Two side plates of a walking toy need a cross wall at the rump that ties them together and carries the tail. Take the body's axis, midway between the plates, as datum. The plates' inner faces are 16.5 mm either side and they are 2.5 mm thick; each has an upright slot 7.9 x 2.4 mm, whose round ends add 0.45 mm each to its length, centred 6.3 mm above the axis. The tail plate stands upright in the middle against the wall's rear face, from 7 mm below the axis to 19.3 mm above, where a hook on it reaches forward over the wall. It has a tongue 8 mm high and 2.5 mm thick, centred 4.7 mm up and split for a screw from the wall's front. A child may lift the toy, 1.8 N, by the tail about 22 mm behind the wall. The kit's screws are 2.3 mm tapping screws, 8 mm long at the flanks and 6 mm at the tail, with washer heads of 5.6 mm. 20,000 are needed each year.

Lifting by the tail puts 1.8 N x 22 mm = 40 N mm on the wall. The wall therefore backs the tail plate over its full height, 26.3 mm. Its top edge sits under the plate's hook. Laser-cut plywood of 2.5 mm fits the slots given.

The wall is 33 mm wide and so sets the distance between the side plates. A tab 8 mm high on each side passes through its plate and ends flush outside, 38 mm over both.

Each tab is split by a slit 1.6 mm wide and 8.7 mm long. A 2.3 mm screw cuts its thread there and spreads the tab in its slot, and the slit runs 0.7 mm past the screw's tip.

An upright slot of 7.9 x 2.4 mm grips the tail's tongue. The screw in the tongue bears with its head on the wall's front, on both sides of the slot, and holds the tail on. The two upper corners are cut off by 1.2 mm.

The model, in FreeCAD:

```python
"""Rear bulkhead."""

import FreeCAD as App
import Part
from FreeCAD import Vector

T = 2.5
GRIP = 0.1  # a slot is this much smaller than its tab
TAB = 8  # tabs of the body
BODY_SCREW = 8
SLIT = 1.6
TIP_ROOM = 0.7  # a slit runs on past the screw's tip
SHOULDER_Y = 21.5  # one sheet's thickness outside the side plates
OUTER = SHOULDER_Y - T  # faces of the side plates
INNER = OUTER - T
RUMP_SCREW_V = 6.3
RUMP_TOP = 19.3
RUMP_BOTTOM = -7
TAIL_SCREW_V = 4.7
BULKHEAD_CHAMFER = 1.2


def spot(x, y, angle=0):
    return App.Placement(Vector(x, y, 0), App.Rotation(Vector(0, 0, 1), angle))


def mortise(length):
    """The slot for a tab, along x."""
    long, wide = length - GRIP, T - GRIP
    return Part.makeBox(long, wide, 2 * T, Vector(-long / 2, -wide / 2, -T))


def slit(screw):
    """The slit in a tab that takes a screw, from the tab's end along +x."""
    return Part.makeBox(screw + TIP_ROOM, SLIT, 2 * T, Vector(0, -SLIT / 2, -T))


bottom = RUMP_BOTTOM
top = RUMP_TOP
screw_v = RUMP_SCREW_V
slot_v = TAIL_SCREW_V

outline = Part.makePolygon([
    Vector(-INNER, bottom, -T / 2),
    Vector(INNER, bottom, -T / 2),
    Vector(INNER, top - BULKHEAD_CHAMFER, -T / 2),
    Vector(INNER - BULKHEAD_CHAMFER, top, -T / 2),
    Vector(-INNER + BULKHEAD_CHAMFER, top, -T / 2),
    Vector(-INNER, top - BULKHEAD_CHAMFER, -T / 2),
    Vector(-INNER, bottom, -T / 2),
])
wall = Part.Face(outline).extrude(Vector(0, 0, T))
tabs = Part.makeBox(2 * OUTER, TAB, T, Vector(-OUTER, screw_v - TAB / 2, -T / 2))
wall = wall.fuse(tabs).removeSplitter()

for place in (spot(-OUTER, screw_v), spot(OUTER, screw_v, 180)):
    wall = wall.cut(slit(BODY_SCREW).transformed(place.toMatrix()))
wall = wall.cut(mortise(TAB).transformed(spot(0, slot_v, 90).toMatrix()))

result = wall
Part.show(result)
```
